Inside the left wing panel of our drone the thin plastic skins need support: no free strip over 35 mm except around the servo, at the least mass. One per aircraft, 150 a year.

x runs outboard from the joint, y forward from the spar line, z up from the chord plane. The panel is 972 mm long with a chord of 360 to 215 mm, nose at y = 110 to 70, section 14% thick with 4% camber, skins 0.8 mm. Keep clear of the first 18 mm and of the 6 mm tip rib. Two 4 mm steel dowels for the winglet go in through that rib after the core, and reach 9 mm inboard of it at y = 26, z = 5 and y = -60, z = 7. A 25 mm square tube runs to x = 195 and a 20 mm one from there to the tip; their middle lies at z = 13 at the joint and z = 8 at the tip.

The aileron spans x = 250 to 850. Its fittings reach 66 mm ahead of the trailing edge, which sweeps 6 degrees. A rib stands square to its hinge at each end and stops at 14% of the chord. A servo and its link fill x = 200 to 295 behind the spar. Two 2.5 mm leads enter at y = -42, z = 14: one for the servo, one for a compass at x = 600, y = -68, which sits on the cover of a 48 x 74 mm opening in the bottom skin and, with the cover's tabs, needs 50 x 94 mm. The skins go on last, top and bottom.

What holds a skin smooth is a grid of thin webs, so most of a solid block would be dead weight. I mould the core in rigid polyurethane foam as one piece, with cells right through it. The webs are 5 mm at their thin edge and the cells at most 33 mm wide. Cross ties divide the long bays.

Everything draws from below with 1 degree of draft: the cells, the grooves for both spar tubes, the 10 mm cable groove, the compass's room, 54 x 108 mm, and the slots for the winglet's dowels. The core can therefore drop onto the spars from above after the ribs are in place. The compass's room is wider than 35 mm, but the cover's opening leaves only a rim of skin there, at most 23 mm wide.

The nose runs unbroken from root to tip, which keeps the piece whole and the leading edge true. Behind it there are gaps for the two ribs. They are about 30 mm wide for ribs of a few millimetres, because the ribs stand square to a hinge that is swept 6 degrees and so cross the core at a slant. A wider gap behind the spar leaves the servo free.

The two winglet dowels reach 9 mm inboard of the tip rib, and a plain 6 mm end web would stop them right behind it. The web therefore has a slot for each, 4.2 mm wide at its top and open downward, through which the dowel runs on into the cell behind. The mould forms both slots, so nothing is drilled once the core is in place.

The model, in CadQuery:

```python
"""Left outer core. It is built as the right one, with x outboard from the joint, and mirrored at the end, so the result lies at negative x."""

import math
import cadquery as cq

BOND = 0.1
FIT = 0.2  # play across a slot, tenon or bonded hole
PLY_THIN = 3
PLY_THICK = 6
LEAD_Y, CHORD = 110, 360
PANEL, TIP_LEAD_Y, TIP_CHORD, DIHEDRAL = 972, 70, 215, 4
WING_FOIL = (0.14, 0.04)
TRAILING = 1.5  # added to each side near the trailing edge
SKIN = 0.8
DOWEL_D, DOWELS = 4, [(26, 5), (-60, 7)]  # the winglet's dowels: y, z
SPAR_Z = 13
JOINER = 25
JOINER_REACH = 195
JOINER_BEND = 3.7
OUTER_SPAR = 20
RIB_NOSE = 0.14  # the share of the chord in which an outer wing's core runs on past its ribs
CORE_WEB, CORE_CELL, CORE_CORNER, CORE_DRAFT, CORE_PLAY = 5, 33, 3.5, 1, 0.3  # a web at its thin edge, and the widest free strip of skin
CORE_NOSE, CORE_TAIL = 0.05, 26  # the solid nose behind the skins' seam, as a share of the chord; what stays free ahead of the trailing edge
PANEL_CORE_X, PANEL_TIES_X, PANEL_WEB_Y, PANEL_WIRES = 20, (430, 562, 694), -49, (10, 17)  # the cables' groove: width, top
SERVO_RIB_GAP = (221, 254)
SERVO_GAP = (194, 299)
HINGE_RIB_GAP = (826, 854)
PLUG_Y = -42
FLAP_CHORD = 50
FLAP_SPAR_Y = 10
COMPASS_X = 600
COMPASS_ROOM = (54, -74, 108, 7)


def cos(degrees):
    return math.cos(math.radians(degrees))


TE_SWEEP = math.degrees(math.atan((TIP_LEAD_Y - TIP_CHORD - LEAD_Y + CHORD) / PANEL))


def foil_height(chord, foil, side, s):
    """The upper (side 1) or lower (side -1) surface of a NACA four-digit section, at the share s of its chord."""
    thick, camber = foil
    line = camber * (s * (0.8 - s) / 0.16 if s < 0.4 else (0.2 + 0.8 * s - s * s) / 0.36)
    half = 5 * thick * (0.2969 * math.sqrt(s) - 0.126 * s - 0.3516 * s**2 + 0.2843 * s**3 - 0.1036 * s**4)
    return chord * (line + side * half) + side * TRAILING * s * (1 - s**24)


def foil_line(lead, chord, foil, side, inset=0.0, count=20):
    """Points (y, z) of one surface, or of a line inset from it, from the nose to where it meets the chord plane again."""
    def point(s):
        slope = math.atan((foil_height(chord, foil, side, s + 1e-5) - foil_height(chord, foil, side, s - 1e-5)) / (2e-5 * chord))
        return lead - s * chord - side * inset * math.sin(slope), foil_height(chord, foil, side, s) - side * inset * math.cos(slope)

    low, high = 0.8, 1.0
    for _ in range(30):
        middle = (low + high) / 2
        low, high = (middle, high) if side * point(middle)[1] > 0 else (low, middle)
    return [(lead - inset, 0), *(point(high * (1 - cos(k * 150 / count)) / (1 - cos(150))) for k in range(1, count)), (point(high)[0], 0)]


def curve(points):
    return cq.Edge.makeSpline(points, parameters=list(range(len(points))))


def foil_wire(x, lead, chord, foil, inset=0.0):
    """The section of a wing at x."""
    upper, lower = ([cq.Vector(x, y, z) for y, z in foil_line(lead, chord, foil, side, inset)] for side in (1, -1))
    return cq.Wire.assembleEdges([curve(upper), cq.Edge.makeLine(upper[-1], lower[-1]), curve(lower)])


def planform(x):
    """Leading edge and chord of the outer wing."""
    return LEAD_Y + (TIP_LEAD_Y - LEAD_Y) * x / PANEL, CHORD + (TIP_CHORD - CHORD) * x / PANEL


def chord_line(share, aft=0.0):
    """y along the outer wing, at a share of its chord and so much further aft."""
    return lambda x: planform(x)[0] - share * planform(x)[1] - aft


FLANK = CORE_WEB + 1  # from a cell to a spar or to the core's edge, with the draft


def cells(start, end, *zones):
    """The windows of one bay of a core, in plan. Webs part each zone (front, aft) into lanes; a limit is a y, or gives one for an x."""
    windows = []
    for zone in zones:
        (a, b), (c, d) = ([limit(x) if callable(limit) else limit for limit in zone] for x in (start, end))
        lanes = math.ceil((max(a - b, c - d) + CORE_WEB) / (CORE_CELL + CORE_WEB))
        near, far = ([front - k * (front - aft + CORE_WEB) / lanes for k in range(lanes + 1)] for front, aft in ((a, b), (c, d)))
        for k in range(lanes):
            corners = [(start, near[k]), (start, near[k + 1] + CORE_WEB), (end, far[k + 1] + CORE_WEB), (end, far[k])]
            windows.append(cq.Sketch().polygon([*corners, corners[0]]).vertices().fillet(CORE_CORNER))
    return windows


def bays(start, end, ties, *zones):
    """The windows between two edges of a core; a cross tie stands at each x of ties."""
    edges = [start + FLANK, *(x + way * CORE_WEB / 2 for x in ties for way in (-1, 1)), end - FLANK]
    return [window for span in zip(edges[::2], edges[1::2]) for window in cells(*span, *zones)]


def groove(start, end, y, width, top, depth=45):
    """A way for a spar or for cables, which has that width at its top."""
    lean = 2 * depth * math.tan(math.radians(CORE_DRAFT))
    return (
        cq.Workplane("XY", origin=((start + end) / 2, y, top - depth))
        .rect(end - start + lean, width + lean)
        .extrude(depth, taper=CORE_DRAFT)
    )


def core(room, outline, gaps, windows, grooves):
    """room: the inside of the skins, longer than the core; outline, gaps and windows: in plan. Outline and gaps have their size at the top."""
    box = room.val().BoundingBox()
    low, high = box.zmin - 0.5, box.zmax + 0.5
    lean = (high - low) * math.tan(math.radians(CORE_DRAFT))
    base = cq.Workplane("XY", origin=(0, 0, low))
    foam = cq.Workplane("XY", origin=(0, 0, high)).polyline(outline).close().extrude(low - high, taper=CORE_DRAFT)
    for gap in gaps:
        foam = foam.cut(
            cq.Workplane("XY", origin=(0, 0, low))
            .polyline(gap)
            .close()
            .offset2D(lean, "intersection")
            .extrude(high - low, taper=CORE_DRAFT)
        )
    foam = foam.intersect(room).cut(base.placeSketch(*windows).extrude(high - low, taper=CORE_DRAFT))
    for way in grooves:
        foam = foam.cut(way)
    return foam


def gap_behind(start, end, front):
    """A gap in plan, open to the trailing edge; front gives its y for an x."""
    return [(start, -CHORD), (end, -CHORD), (end, front(end)), (start, front(start))]


def panel_room():
    sections = [foil_wire(x, *planform(x), WING_FOIL, SKIN + 1.5 * BOND) for x in (0, PANEL + 10)]
    return cq.Workplane(obj=cq.Solid.makeLoft(sections, True))


def make_right_outer_core():
    """Its nose runs from root to tip; behind that it has gaps for the servo and for the ribs at the aileron's ends."""
    start, end = PANEL_CORE_X, PANEL - PLY_THICK - CORE_PLAY
    nose, rib_nose, flank = chord_line(CORE_NOSE), chord_line(RIB_NOSE), OUTER_SPAR / 2 + FLANK
    tail, cove = (chord_line(1, -ahead) for ahead in (CORE_TAIL, (FLAP_CHORD + FLAP_SPAR_Y + 2 * PLY_THIN + CORE_PLAY) / cos(TE_SWEEP)))
    inner, outer = (chord_line(1, -ahead - FLANK) for ahead in (CORE_TAIL, cove(0) - planform(0)[0] + CHORD))
    (a, b), (c, d), (e, g) = SERVO_RIB_GAP, SERVO_GAP, HINGE_RIB_GAP
    outline = [(start, tail(start)), (end, tail(end)), (end, LEAD_Y + 5), (start, LEAD_Y + 5)]
    gaps = [
        gap_behind(a, b, rib_nose),
        gap_behind(c, d, lambda x: -flank - 3),
        gap_behind(d - FLANK, e + FLANK, cove),  # the aileron, from the servo's gap to the hinge rib's
        gap_behind(e, g, rib_nose),
    ]
    wires = lambda front, aft: [(-front, PANEL_WEB_Y), (PANEL_WEB_Y - CORE_WEB, aft)]
    windows = [*bays(start, a, [], (nose, JOINER / 2 + FLANK)), *bays(start, c, [], *wires(JOINER / 2 + FLANK, inner)),
               *bays(b, e, PANEL_TIES_X, (nose, flank)), *bays(d, e, PANEL_TIES_X, *wires(flank, outer)), *bays(g, end, [], (nose, flank), *wires(flank, inner))]
    spars = [
        groove(0, reach, 0, size + FIT, size / 2 + BOND)
        .rotate((0, 0, 0), (0, 1, 0), -JOINER_BEND)
        .translate((0, 0, SPAR_Z))
        .rotate((0, 0, 0), (0, 1, 0), DIHEDRAL)
        for size, reach in ((JOINER, JOINER_REACH + 1), (OUTER_SPAR, PANEL))
    ]
    dowels = [groove(end - 2 * FLANK, PANEL, y, DOWEL_D + FIT, z + DOWEL_D / 2 + BOND) for y, z in DOWELS]  # slots through the end web
    span, middle, length, top = COMPASS_ROOM
    return core(panel_room(), outline, gaps, windows,
                [*spars, *dowels, groove(0, COMPASS_X, PLUG_Y, *PANEL_WIRES), groove(COMPASS_X - span / 2, COMPASS_X + span / 2, middle, length, top)])


result = make_right_outer_core().mirror("YZ")
```
